Two cast joint housings of a robot arm face each other, and this link, 500 a year, must join them stiffly with the wiring inside. From the lower housing's outer shoulder, its socket of 102 mm diameter runs from a floor at 2 mm to a mouth at 15 mm, and the upper socket mirrors it from 278 to 291 mm. Each socket wall has twelve countersunk holes for M4 × 12 screws, every 30° and 7.2 mm from the floor, which leave about 8.5 mm of screw inside the socket; each floor has a hole for a 4 mm dowel on a 92 mm circle, 12° anticlockwise of the first screw as seen looking in, and the two first screws are in line. The link carries up to 240 N m, in a weld shop, and every gram counts.

Stiffness for its weight calls for a wide, thin tube, while the sockets call for a thick end. I turn both from one thick-walled 6061 tube, so there's no weld to distort the ends.

Between the ends it is 90 mm outside and 80 mm inside. Its section modulus is 26,900 mm³, so 240 N m makes 8.9 MPa. Over its length that is a bend of about 0.8 milliradian, which matters more than strength.

Each end keeps a rim of 101.97 mm, a sliding fit in its socket and 13 mm long. It leaves 11 mm of wall, so the M4 screws get their full 8.5 mm of thread. A 7 mm cone leads from rim to tube and avoids a sharp step. The overall length of 289 mm reaches from floor to floor.

A pressed dowel in each end lets the housings on in one position only. The straight bore leaves 80 mm for wiring. The tapping drills run 11.9 mm deep and break through into it. Blind holes don't fit: 8.5 mm of thread, 2.1 mm for the tap's lead and 1 mm of drill point make 11.6 mm, and the wall is 11 mm. The sharp edges could cut the wires' insulation, so I have all 24 deburred with an abrasive brush from the tube's open ends, after tapping and before any wire goes in. The screws stop 2.5 mm short of the bore, so the brush takes no thread that they use. Paint protects the outside between the rims; the rims themselves stay bare, as 0.03 mm of play leaves no room for paint.

CAD program (FreeCAD, mm):

```python
"""Upper arm tube."""

import math
import FreeCAD as App
import Part
from FreeCAD import Vector

UPPER_ARM = 425
SLIP = 0.03
LEAD_IN = 0.5
PRESS = 0.02
PITCH = {2: 0.4, 2.5: 0.45, 3: 0.5, 4: 0.7, 5: 0.8, 6: 1, 8: 1.25, 12: 1}  # M12 is a fine thread here
SOCKET_Z = 2
SPIGOT_RELIEF = 0.3
LINK_DOWEL = 12


class Size:
    """One size of joint. The tube uses only its branch, which is the length from the joint's axis to the housing's outer shoulder, and the socket, screws and dowel there."""

    def __init__(self, branch, spigot_d, spigot_h, socket_d, radial_z, holes, m, radial_l, pin_r, pin_l):
        self.branch = branch
        self.spigot_h = spigot_h
        self.socket_d = socket_d
        self.radial_z = radial_z
        self.m = m
        self.radial_l = radial_l
        self.pin_r = pin_r
        self.pin_l = pin_l
        self.relief_d = spigot_d - 2 * SPIGOT_RELIEF
        self.radial_angles = range(0, 360, 360 // holes)


LARGE = Size(
    branch=66,
    spigot_d=110, spigot_h=15, socket_d=102, radial_z=9.2, holes=12, m=4, radial_l=12, pin_r=46, pin_l=10,
)
UPPER_D, UPPER_WALL, UPPER_LEN = 90, 5, UPPER_ARM - 2 * LARGE.branch
FLIP = App.Rotation(Vector(1, 0, 0), 180)


def circle(r, z, angles, turn=App.Rotation()):
    """Places on a bolt circle."""
    return [App.Placement(Vector(), App.Rotation(Vector(0, 0, 1), a)) * App.Placement(Vector(r, 0, z), turn)
            for a in angles]


def radial(r, z, angles):
    """Places round a cylinder, their z pointing outward."""
    return circle(r, z, angles, App.Rotation(Vector(0, 1, 0), 90))


def pilot(d, depth, kind):
    """Diameter and depth of the drill that goes before a tap or reamer."""
    if kind == "tap":
        return round(d - PITCH[d] + 0.001, 2 if d < 3 else 1), depth + 3 * PITCH[d]
    return round(d) - 0.2, depth + 1


def chamfered(points):
    """An outline of (r, z) in which each corner (r, z, c) is broken by c."""
    outline = []
    for k, point in enumerate(points):
        if len(point) == 2:
            outline.append(point)
            continue
        for other in (points[k - 1], points[(k + 1) % len(points)]):
            share = point[2] / math.dist(point[:2], other[:2])
            outline.append(tuple(a + (b - a) * share for a, b in zip(point[:2], other)))
    return outline


def section(points):
    """A half section on the XZ plane."""
    corners = [Vector(r, 0, z) for r, z in chamfered(points)]
    return Part.Face(Part.makePolygon(corners + corners[:1]))


def revolved(points):
    """The solid of a half section turned about the Z axis."""
    return section(points).revolve(Vector(0, 0, 0), Vector(0, 0, 1), 360)


def bores(places, d, depth, kind):
    """Cutters for holes of one kind: tap or ream. Each runs from the origin of its place along -z."""
    drill_d, drill_depth = pilot(d, depth, kind)
    cutter = revolved([
        (0, 0), (d / 2, 0), (d / 2, -depth),
        (drill_d / 2, -depth), (drill_d / 2, -drill_depth), (0, -drill_depth - 0.3 * drill_d),
    ])
    return [cutter.transformed(place.toMatrix()) for place in places]


def plug_holes(s):
    """Threads and dowel hole of whatever sits in a spigot's socket"""
    return [*bores(radial(s.socket_d / 2, s.radial_z, s.radial_angles), s.m, s.radial_l - (s.relief_d - s.socket_d) / 2 + 1.5, "tap"),
            *bores(circle(s.pin_r, SOCKET_Z, [LINK_DOWEL], FLIP), s.m - PRESS, s.pin_l - s.m, "ream")]


def upper_tube_profile():
    """A thick rim at each end fills the socket and takes the threads"""
    seat, r, bore, shoulder = (LARGE.socket_d - SLIP) / 2, UPPER_D / 2, UPPER_D / 2 - UPPER_WALL, LARGE.spigot_h
    end = [(bore, SOCKET_Z, LEAD_IN), (seat, SOCKET_Z, LEAD_IN), (seat, shoulder), (r, shoulder + 7)]
    return end + [(p[0], UPPER_LEN - p[1], *p[2:]) for p in reversed(end)]


def upper_tube_holes():
    """The tapping drills come out in the wiring bore: deburr all 24 edges there after tapping"""
    holes = plug_holes(LARGE)
    far_end = App.Placement(Vector(0, 0, UPPER_LEN), FLIP).toMatrix()
    return holes + [hole.transformed(far_end) for hole in holes]


tube = revolved(upper_tube_profile()).cut(upper_tube_holes())

result = tube
Part.show(result)
```
